This is the floor of a small servo turntable that bolts to a robot. Datum: plate centre, top face. Neighbouring sheet is 2.7 to 3.3 mm thick.
- Robot: four M3 screws on a 100 mm square, flat seat below; room 140 mm square.
- Four walls, inner faces 40 mm out. Each has feet 2.7 mm long: a middle one, 20 mm wide tapering to 9, and two 6 mm wide at ±33. They must stand unaided during assembly.
- Front and back strips, 33 to 36 mm out, with 6 mm feet at ±23. They bring 0.4 N m about the centre; no free play.
- Left and right strips, 33 to 36 mm out, each with a 10 mm middle tab and two sprung hooks. A hook is 2.4 mm wide and reaches 2.7 mm down. Its inner edge is at ±29.5; its 0.5 mm barb points inwards, 1.25 mm down. The hooks hold 7 N of pull in all.
- 150 a year, no moulds.

The walls, strips and robot screws all meet in one plane, so a flat plate does the job: 3 mm acrylic, 122 mm square with R15 corners, laser-cut.

Slots leave at least 3.4 mm, to take the thickest sheet. In the wall slots, round teeth press the middle foot outwards and hold the end feet, bowing the wall by 0.15 mm so that it stands. Teeth fixed for 3 mm walls would leave any wall under 2.85 mm loose, the thinnest by 0.15 mm. So the four walls of a plate are cut first, from one sheet, and stay with that plate; it is then cut with WALL_T at their thinnest reading. For 2.7 mm walls this puts the inner teeth 0.3 mm further out, which leaves 2.55 mm between inner and outer teeth and bows the walls by 0.15 mm again. The program has WALL_T at 3 mm, for 3 mm walls.

The torque puts 0.4 / 0.069 = 5.8 N on each strip. Four jaws, tapering from 9 to 4 mm, press the feet outwards by 0.15 mm. Each jaw's vee grips both corners of its foot, and a stop lies 0.075 mm beyond. With one foot on its stop, the jaw at the strip's other foot is bent 0.225 mm: as a plain 9 mm beam 29.5 mm long, about 11 MPa at most in 3 mm sheet.

The hook slots start at 29.6 mm, so each hook stays bent by 0.1 mm. Pockets of 6 mm, milled from below with their depth set from the top face, leave a 1 mm ledge for the barb in sheet of any thickness and keep the underside flat.

CAD program (CadQuery, mm):

```python
"""Base plate. Its underside is at z = 0, so the brief's datum, the top face, is at z = 3."""

import math
import cadquery as cq

T, SPREAD = 3, 0.3  # cast acrylic, all pieces, bought to this spread; every slot, jaw and hook takes sheet from 2.7 to 3.3
PLAY = 0.2  # along a tab that no spring grips, and across a tab of the thickest sheet
FOOT_PLAY = 0.15  # along the feet that place walls and strips on the base
SLOT = T + SPREAD + PLAY
BASE, BASE_R = 122, 15
MOUNT_PITCH, MOUNT_D = 100, 3.4  # clearance for M3
BOX = 86
INSIDE = BOX - 2 * T
MID_FOOT = 20
END_FOOT, END_FOOT_PITCH = 6, 66
WALL_T = 3  # thinnest reading on the plate's own four walls; set it before the plate is cut
TOOTH_R, TOOTH_PITCH, BOW = 3, 14, 0.15
TOOTH_AT = BOX / 2 - WALL_T + BOW  # the tips of the inner teeth, which bow walls of any sheet alike
SUPPORT = 66  # between the strips
STRIP_TAB = 10
STRIP_FOOT, STRIP_FOOT_PITCH = 6, 46
JAW_ROOT, JAW_TIP, JAW_FROM, JAW_BITE = 9, 4, 3, 0.15
JAW_VEE, JAW_MOUTH = 20, 4  # the vee grips both corners of the foot and centres it
JAW_SLIT, JAW_GAP = 4, 2.2  # before the jaw, and round its back and tip
HOOK_ROOT = 3.5
HOOK_BITE = 0.1
HOOK_EDGE = SUPPORT / 2 - HOOK_ROOT
LEDGE, POCKET_D, POCKET_OFF = 1, 6, 1.5  # the barbs lie sunk in pockets, so that the base stands flat
QUARTERS = (0, 90, 180, 270)
SLOT_MID = (SUPPORT - PLAY + SLOT) / 2  # a strip's slot leaves its room on the outside
POCKETS = [(x * SLOT_MID, y * (HOOK_EDGE + POCKET_OFF)) for x, y in ((1, 1), (-1, 1), (-1, -1), (1, -1))]


def toothed_slots():
    """The base's three slots for the wall on +X. The end feet bear on teeth outside, the middle foot on teeth inside."""
    inner = INSIDE / 2 - SPREAD - PLAY
    mid_outer = TOOTH_AT + T + SPREAD + PLAY / 2
    end_outer = BOX / 2 + PLAY
    return (
        cq.Workplane("XY")
        .moveTo((inner + mid_outer) / 2, 0)
        .rect(mid_outer - inner, MID_FOOT + PLAY)
        .extrude(T)
        .pushPoints([((inner + end_outer) / 2, y * END_FOOT_PITCH / 2) for y in (-1, 1)])
        .rect(end_outer - inner, END_FOOT + FOOT_PLAY)
        .extrude(T)
        .pushPoints(
            [(TOOTH_AT - TOOTH_R, y * TOOTH_PITCH / 2) for y in (-1, 1)]
            + [(BOX / 2 + TOOTH_R, y * END_FOOT_PITCH / 2) for y in (-1, 1)]
        )
        .circle(TOOTH_R)
        .extrude(T, combine="cut")
    )


def jaw_slots():
    """The base's four slots for the feet of the front and back strips. The inner end of each is a jaw with a vee, the outer end a stop."""
    slant, middle = math.tan(math.radians(JAW_VEE)), (SUPPORT + T) / 2
    edge = (STRIP_FOOT_PITCH - STRIP_FOOT) / 2 + JAW_BITE + (JAW_MOUTH - T) / 2 * slant
    root, tip = JAW_FROM + JAW_SLIT / 2, middle + JAW_MOUTH / 2
    (x0, y0), (x1, y1) = (edge - JAW_ROOT - JAW_GAP / 2, root), (edge - JAW_TIP - JAW_GAP / 2, tip + JAW_GAP / 2)
    stop = (STRIP_FOOT_PITCH + STRIP_FOOT + FOOT_PLAY) / 2
    return (
        cq.Workplane("XY")
        .moveTo(stop - STRIP_FOOT / 4, middle)
        .rect(STRIP_FOOT / 2, SLOT)
        .extrude(T)
        .moveTo(edge + JAW_SLIT / 2, root)
        .circle(JAW_SLIT / 2)
        .extrude(T)
        .moveTo(edge + JAW_SLIT / 2, (root + tip + JAW_GAP) / 2)
        .rect(JAW_SLIT, tip + JAW_GAP - root)
        .extrude(T)
        .polyline(
            [
                (edge, middle - JAW_MOUTH / 2),
                (edge, middle + JAW_MOUTH / 2),
                (edge - JAW_MOUTH / 2 * slant, middle),
            ]
        )
        .close()
        .extrude(T)
        .moveTo((x0 + x1) / 2, (y0 + y1) / 2)
        .slot2D(math.hypot(x1 - x0, y1 - y0) + JAW_GAP, JAW_GAP, math.degrees(math.atan2(y1 - y0, x1 - x0)))
        .extrude(T)
        .moveTo((x1 + edge) / 2, y1)
        .rect(edge - x1, JAW_GAP)
        .extrude(T)
        .mirror("YZ", union=True)
        .mirror("XZ", union=True)
    )


def hook_slots():
    """The base's slots for the left and right strips: one for the tab and two for the hooks of each."""
    length = HOOK_ROOT - HOOK_BITE
    return (
        cq.Workplane("XY")
        .rarray(2 * SLOT_MID, 1, 2, 1)
        .rect(SLOT, STRIP_TAB + PLAY)
        .extrude(T)
        .rarray(2 * SLOT_MID, SUPPORT - length, 2, 2)
        .rect(SLOT, length)
        .extrude(T)
    )


base = (
    cq.Workplane("XY")
    .box(BASE, BASE, T, centered=(True, True, False))
    .edges("|Z")
    .fillet(BASE_R)
    .faces(">Z")
    .workplane(origin=(0, 0, T))
    .rarray(MOUNT_PITCH, MOUNT_PITCH, 2, 2)
    .hole(MOUNT_D)
)
for side in QUARTERS:
    base = base.cut(toothed_slots().rotate((0, 0, 0), (0, 0, 1), side))
base = base.cut(jaw_slots()).cut(hook_slots())
base = base.cut(cq.Workplane("XY").pushPoints(POCKETS).circle(POCKET_D / 2).extrude(T - LEDGE))

result = base
```
